- Closes a robot vacuum's blower: leads air in from the bin above and out to the rear, and keeps fingers off the impeller.
- Datum: impeller axis, floor z = 0, front +y; mm.
- Impeller: 62 across, top z 42.2, 14,000 rpm.
- Base wall: top z 24, with a locating tongue 1.5 high. The tongue's outside has radius 37.45 about (0, 2.5) from the outlet round the right side to the front, then 42.45 about (0, -2.5) to the left side. The outlet runs rearward between x -42.45 and -13.05, to y -44.
- Base bosses at z 24 for 2.6 screws: (-33.5, 32), (31, 32), (31, -27), (-7.5, -41).
- On top: a foam ring, 36 inside and 44 outside, 4 thick, pressed to 2.7 under the bin at z 47.2. The bin's outlet is 32 across.
- Shell overhead at z 45, with a 50 hole.
- 50,000 a year.

The foam ring fixes the top face: 47.2 - 2.7 = z 44.5, half a millimetre under the shell. The base's tongue fixes the spiral. What remains is a thin ABS moulding over both.

The side wall is 1.6 mm and fits 0.15 mm outside the tongue. Between impeller and wall the room grows from about 4 mm near the outlet's inner edge to 11 mm on the left, as the air collects. The roof is 1.3 mm thick and clears the impeller by 1 mm.

The mould's halves meet inside the outlet and in the inlet grille, so neither needs a slide. For that the spiral's walls lean 3 degrees.

The 32 mm inlet has six spokes, 1.6 mm wide, and a ring between them. The spokes are 3.3 mm deep, to bear a finger, and rise 2 mm above the roof. That still leaves 0.7 mm under the bin.

Four ears, 2 mm thick, take the screws. A plain round ear at (-7.5, -41) would join the outlet's wall but stop 0.2 mm short of the round wall beside it, and mould steel that thin would soon break. So the notch between ear and walls is filled, 2 mm thick like the ear.

The model, in build123d:

```python
"""Blower cover."""

import math
from collections import namedtuple
from functools import cache
from build123d import *

THIN = 1.6  # side wall and spokes
DRAFT = 1.0
FINE_DRAFT = 0.6
SHUT_DRAFT = 3  # of the edges of windows in which the mould's halves shut on each other
THIN_COVE = THIN / 2
Screw = namedtuple("Screw", "d head height pilot clear boss")
USUAL = Screw(2.6, 4.9, 2.15, 2.0, 2.9, 5.8)
HUMP_Z = 47
SEAL_T = 4
SEAL_SQUEEZE = 1.3
EAR_D = 8
EAR_T = 2
INLET_D = 32
SPIRAL_R, SPIRAL_STEP, DUCT_X, DUCT_L, SPIRAL_Z = 36.5, 2.5, -14, 45, 24
FAN_TOP = HUMP_Z + 0.2 - SEAL_T + SEAL_SQUEEZE
FAN_SCREWS = [(-33.5, 32), (31, 32), (31, -27), (-7.5, -41)]
SPOKES, SPOKE_RISE = 6, 2
CENTRE = [(0, 0)]


def lean(height, angle=DRAFT):
    """How far a drafted wall moves in over its height."""
    return abs(height) * math.tan(math.radians(angle))


def polygon(points, plane=Plane.XY):
    """A corner (u, v, r) is rounded."""
    with BuildSketch(plane) as plan:
        Polygon(*[p[:2] for p in points], align=None)
        for u, v, r in (p for p in points if len(p) == 3):
            fillet(plan.vertices().sort_by_distance((u, v, 0))[0], r)
    return plan.sketch


def turned(points, arc=360):
    """A body of revolution about z through points (r, z)."""
    with BuildPart() as body:
        revolve(polygon(points, Plane.XZ), Axis.Z, arc)
    return body.part


def prism(plan, z0, z1, draft=DRAFT, mode=Mode.ADD):
    """Extrudes the plan from z0 to z1, narrowing on the way."""
    faces = [f if (f.normal_at().Z > 0) == (z1 > z0) else -f for f in plan.moved(Pos(0, 0, z0)).faces()]
    return extrude(faces, abs(z1 - z0), taper=draft, mode=mode)


def edges_at(body, z):
    """The edges that lie level at the height z."""
    return ShapeList(e for e in body.edges() if all(abs((e @ k).Z - z) < 0.001 for k in (0, 0.3, 0.7, 1)))


def posts(places, d, root, tip, draft=FINE_DRAFT, mode=Mode.ADD):
    """Round posts that are d across at their tips."""
    radii = d / 2 + lean(tip - root, draft), d / 2
    with Locations(*[(x, y, (root + tip) / 2) for x, y in places]):
        if draft:
            Cone(*(radii if tip > root else radii[::-1]), abs(tip - root), mode=mode)
        else:
            Cylinder(d / 2, abs(tip - root), mode=mode)


def holes(places, d, mouth, end, draft=0.0):
    posts(places, d, mouth, end, draft, Mode.SUBTRACT)


def spiral_plan(grow=0.0, longer=0.0):
    """The blower's spiral with its outlet duct, about the impeller's axis."""
    small, large, tongue = SPIRAL_R + grow, SPIRAL_R + 2 * SPIRAL_STEP + grow, DUCT_X + grow
    start, front = (tongue, SPIRAL_STEP - math.sqrt(small ** 2 - tongue ** 2)), (0, SPIRAL_STEP + small)
    with BuildSketch() as plan:
        with BuildLine():
            ThreePointArc(start, (small, SPIRAL_STEP), front)
            RadiusArc(front, (-large, -SPIRAL_STEP), -large)
            Polyline((-large, -SPIRAL_STEP), (-large, -DUCT_L - longer), (tongue, -DUCT_L - longer), start)
        make_face()
    return plan.sketch


def spiral(grow, z0, z1, longer=0.0, draft=DRAFT, mode=Mode.ADD):
    """The spiral from z0 to z1, narrowing on the way."""
    narrower = lean(z1 - z0, draft)
    loft([spiral_plan(grow, longer).moved(Pos(0, 0, z0)), spiral_plan(grow - narrower, longer - narrower).moved(Pos(0, 0, z1))],
         ruled=True, mode=mode)


@cache
def make_blower_cover():
    with BuildPart() as cover:
        ceiling, crest = FAN_TOP - THIN + 0.3, FAN_TOP + SPOKE_RISE
        spiral(1.1 + THIN, SPIRAL_Z, FAN_TOP, draft=SHUT_DRAFT)
        fillet(edges_at(cover, FAN_TOP).sort_by(Axis.Y)[1:], THIN_COVE + THIN)  # all but the outlet's edge
        posts(FAN_SCREWS, EAR_D + 1.5, SPIRAL_Z, SPIRAL_Z + EAR_T, 0)
        # The last ear alone would stop 0.2 short of the round wall: the notch between ear and walls is filled.
        (x, y), half = FAN_SCREWS[-1], EAR_D / 2 + 0.5
        prism(polygon([(x - half, y), (x + half, y), (x + half, y + 7), (x - half, y + 7)]), SPIRAL_Z, SPIRAL_Z + EAR_T, 0)
        with BuildPart(mode=Mode.SUBTRACT) as volute:
            spiral(1.1, SPIRAL_Z, ceiling, longer=3, draft=SHUT_DRAFT)
            fillet(edges_at(volute, ceiling), THIN_COVE)
        holes(FAN_SCREWS, USUAL.clear, SPIRAL_Z, SPIRAL_Z + EAR_T)
        # Inlet grille: a ring on spokes that are deep enough to bear a finger.
        holes(CENTRE, INLET_D, FAN_TOP, ceiling)
        add(turned([(INLET_D / 4 + 0.4, ceiling), (INLET_D / 4 + 1.6, ceiling), (INLET_D / 4 + 1.6, FAN_TOP), (INLET_D / 4 + 0.4, FAN_TOP)]))
        with BuildSketch(mode=Mode.PRIVATE) as spokes:
            Circle(2.2)
            with PolarLocations(INLET_D / 4 + 0.6, SPOKES):
                Rectangle(INLET_D / 2 + 1.2, THIN)
        prism(spokes.sketch, ceiling, crest)
    return cover.part


result = make_blower_cover()
```
